The roof plate of a quadcopter ties four M3 standoffs together and takes the blow when the craft lands on its back: 300 N on the centre line, 9.5 mm behind the craft's centre, with no lasting bend. From that centre, the standoffs are 42.5 mm forward and 15.25 mm to each side, and 35 mm back and 14 mm to each side. Two upright camera plates end in tabs 6 mm long, 2 mm thick and 1.8 mm high, 37.8 mm forward and 10.6 mm to each side, and must be held down; the camera between them looks forward and up. A 1/4-36 antenna socket goes on the centre line 27.5 mm back. A soft cover lies flat on top. Keep it light, for a yearly run of 400 and a life in mud and rain.

The blow decides the waist. Between standoffs 77.5 mm apart the moment is 300 × 52 × 25.5 / 77.5 = 5.1 N·m. In 2 mm sheet a 20 mm waist has a modulus of 13.3 mm³ and sees 385 MPa. That calls for a strong alloy: 7075-T6 yields near 500 MPa. At 2 mm, the sheet also covers the 1.8 mm tabs, so nothing stands up under the cover.

From the waist the plate widens to ears round the standoff holes. Slots of 6.1 x 2.1 mm take the tabs; their corners are relieved so that square ends fit. The nose is notched between them for the camera's view. A 6.5 mm hole takes the antenna socket, where the plate is wider and the bending has fallen.

A window of 10 x 17 mm toward the nose saves about 1 g; the moment there is little more than a third of the peak. The tail has a narrow notch. It is milled in one set-up and anodised.

CAD program (CadQuery, mm):

```python
"""Top plate."""

import math

import cadquery as cq

PLATE_T = 2
CUT_PLAY = 0.1
M3_CLEAR = 3.2
STACK = 30.5  # large board pattern, M3
CAMERA_GAP = 19.2  # between the camera plates, for a 19 mm micro camera
SMA_D = 6.5  # SMA bulkhead socket, 1/4-36
FRONT_X, FRONT_Y = -42.5, STACK / 2
REAR_X, REAR_Y = 35, 14
CAMERA_X = -37.8
CAMERA_Y = (CAMERA_GAP + PLATE_T) / 2
TAB_L = 6
TAB_RELIEF_D = 1.8
TAB_SLOT_W, TAB_SLOT_L = PLATE_T + CUT_PLAY, TAB_L + CUT_PLAY
TOP_OUTLINE = [
    (-36.7, 4.6, 1.5), (-46.1, 8, 3), (-46.1, 18.8, 3.6), (-40.6, 18.8, 3), (-37.6, 15.8, 4), (-26.4, 15.8, 3),
    (-22.4, 10, 4), (21.2, 10, 5), (24.6, 13.2, 1.5), (28, 13.6, 3), (33, 17.6, 3), (38.5, 17.6, 3.5),
    (38.5, 10.6, 5), (46.5, 5.3, 1.8), (45.9, 3, 1.2), (34.6, 2.4, 1.5),
]
SMA_X = 27.5
TOP_WINDOW_X, TOP_WINDOW = -28.5, (10, 17, 2)  # under the cover; length, width and corner radius
STANDOFF_PLACES = [(x, side * y) for x, y in ((FRONT_X, FRONT_Y), (REAR_X, REAR_Y)) for side in (-1, 1)]


def rounded(corners):
    """A closed outline through corners given as x, y, radius."""
    outline = cq.Workplane("XY")
    for i, (x, y, r) in enumerate(corners):
        corner = cq.Vector(x, y)
        before = (cq.Vector(*corners[i - 1][:2]) - corner).normalized()
        after = (cq.Vector(*corners[(i + 1) % len(corners)][:2]) - corner).normalized()
        half_angle = before.getAngle(after) / 2
        setback = r / math.tan(half_angle)
        start = corner + before * setback
        middle = corner + (before + after).normalized() * (r / math.sin(half_angle) - r)
        end = corner + after * setback
        if i == 0:
            outline = outline.moveTo(start.x, start.y)
        else:
            outline = outline.lineTo(start.x, start.y)
        outline = outline.threePointArc((middle.x, middle.y), (end.x, end.y))
    return outline.close()


def other_side(half):
    return [(x, -y, r) for x, y, r in reversed(half)]


def both_sides(half):
    return half + other_side(half)


def tab_slot():
    """Square-ended for a camera plate's tab, with a relief for the cutter in each corner."""
    r = TAB_RELIEF_D / 2
    x_end, y = TAB_SLOT_L / 2, TAB_SLOT_W / 2
    x_relief, x_side = x_end - r, x_end - TAB_RELIEF_D
    return (
        cq.Workplane("XY")
        .moveTo(-x_end, -y)
        .threePointArc((-x_relief, -y - r), (-x_side, -y))
        .lineTo(x_side, -y)
        .threePointArc((x_relief, -y - r), (x_end, -y))
        .lineTo(x_end, y)
        .threePointArc((x_relief, y + r), (x_side, y))
        .lineTo(-x_side, y)
        .threePointArc((-x_relief, y + r), (-x_end, y))
        .close()
        .extrude(PLATE_T)
    )


window_l, window_w, window_r = TOP_WINDOW
window = (
    cq.Workplane("XY")
    .box(window_l, window_w, PLATE_T, centered=(True, True, False))
    .edges("|Z")
    .fillet(window_r)
    .translate((TOP_WINDOW_X, 0, 0))
)

plate = (
    rounded(both_sides(TOP_OUTLINE))
    .extrude(PLATE_T)
    .cut(tab_slot().translate((CAMERA_X, CAMERA_Y, 0)))
    .cut(tab_slot().translate((CAMERA_X, -CAMERA_Y, 0)))
    .cut(window)
    .faces(">Z")
    .workplane(origin=(0, 0, 0))
    .pushPoints(STANDOFF_PLACES)
    .hole(M3_CLEAR)
    .pushPoints([(SMA_X, 0)])
    .hole(SMA_D)
)

result = plate
```
